- Keeps the hinge pin of a robot cleaner's sprung wheel unit in its open saddles, and carries the switch that senses a hanging wheel.
- Datum: the middle of the pin's axis. The pin is 4 mm thick and runs left to right.
- Saddles: two cheeks, 5 to 8.5 mm from the middle and 8 mm long, open upward at the axis.
- Two bosses with 2.3 mm pilots, 5.5 mm left and right and 8.5 mm ahead; their tops are 2 mm above the axis.
- A neighbour's ear lies over one boss, its underside 4 mm above the axis.
- Switch: two 2 mm holes, 6.5 mm apart and 0.9 mm behind the axis. Its body is 5.8 mm thick and starts 12 mm above the axis.
- Room: 12.8 mm ahead, and 6.5 mm behind up to the moving unit.
- The pin pushes up with 15 N when the robot lands on one wheel.
- 60,000 a year, for left and right.

One symmetrical part serves both sides, so one mould does for all 60,000. ABS is stiff enough, and all features draw up or down in two plates.

The base is a 2 mm plate, 17 by 16.3 mm, which just fills the height between the bosses and the ear. Two feet reach down to the axis over the cheeks and close the saddles with half-round seats 4.1 mm wide.

The pin lies 8.5 mm behind the screws, so the plate bends there: 15 × 8.5 = 128 N mm on the 10.6 mm of width that the holes leave, or 18 MPa. That is under half of what ABS bears.

Two posts 8 mm high lift the switch to its level. From each rises a peg as long as the switch is thick, 2.08 mm at the root and slightly tapered. The switch starts easily and ends in a light press, with no screws of its own.

The part in OpenSCAD (millimetres):

```openscad
/*
Pivot cap. It holds the pin in its saddle, and carries the lift switch.

The origin is the wheel's centre, 45 behind the middle of the pin's axis and 4 above it; +y points to the rear, +z up.
*/

$fn = 96;

THIN = 2;
DRAFT = 0.6;
SIDES = [1, -1];  // left, right
LARGE = [6, 2.3, 3.2];
PIVOT = [-45, -4];
PIVOT_PIN = [4, 24];
PIVOT_LUG = 8;
SADDLE_X = [5, 8.5];
PIVOT_SCREWS = [[-5.5, -53.5], [5.5, -53.5]];
PIVOT_CAP_Z = -2;
// Omron D2F with a hinge lever: size, (hole, spacing), the holes' (y, z)
LIFT_SWITCH = [12.8, 6.5, 5.8];
LIFT_PEGS = [2, 6.5];
LIFT_AT = [-44.1, 8];
PLAY = 0.2;

half = SADDLE_X[1];
top = PIVOT_CAP_Z + THIN;
eps = 0.01;

module plan(x0, x1, y0, y1, corner) {
    translate([x0 + corner, y0 + corner])
        offset(r = corner)
            square([x1 - x0 - 2 * corner, y1 - y0 - 2 * corner]);
}

// A block on z = 0, narrowing upwards by the draft.
module drafted_block(width, length, height, lean = DRAFT) {
    inset = 2 * height * tan(lean);
    linear_extrude(height, scale = [1 - inset / width, 1 - inset / length])
        square([width, length], center = true);
}

module drafted_peg(diameter, height, lean) {
    cylinder(h = height, r1 = diameter / 2, r2 = diameter / 2 - height * tan(lean));
}

module pivot_bore() {
    translate([-half - 1, PIVOT[0], PIVOT[1]])
        rotate([0, 90, 0])
            cylinder(h = 2 * half + 2, d = PIVOT_PIN[0] + PLAY / 2);
}

module cap() {
    difference() {
        union() {
            translate([0, 0, PIVOT_CAP_Z])
                linear_extrude(THIN)
                    plan(-half, half, PIVOT_SCREWS[0][1] - 3.8, PIVOT[0] + PIVOT_LUG / 2, 1);

            for (side = SIDES) {
                translate([side * (SADDLE_X[0] + SADDLE_X[1]) / 2, PIVOT[0], PIVOT[1]])
                    linear_extrude(PIVOT_CAP_Z - PIVOT[1] + eps)
                        square([half - SADDLE_X[0], PIVOT_LUG - 2], center = true);

                translate([side * LIFT_PEGS[1] / 2, PIVOT[0], top])
                    drafted_block(2.6, PIVOT_LUG - 1, LIFT_AT[1] - top);

                translate([side * LIFT_PEGS[1] / 2, LIFT_AT[0], LIFT_AT[1]])
                    drafted_peg(LIFT_PEGS[0] + 0.08, LIFT_SWITCH[2], lean = 0.5);
            }
        }

        pivot_bore();

        for (place = PIVOT_SCREWS)
            translate([place[0], place[1], PIVOT_CAP_Z - eps])
                cylinder(h = THIN + 2 * eps, d = LARGE[2]);
    }
}

cap();
```
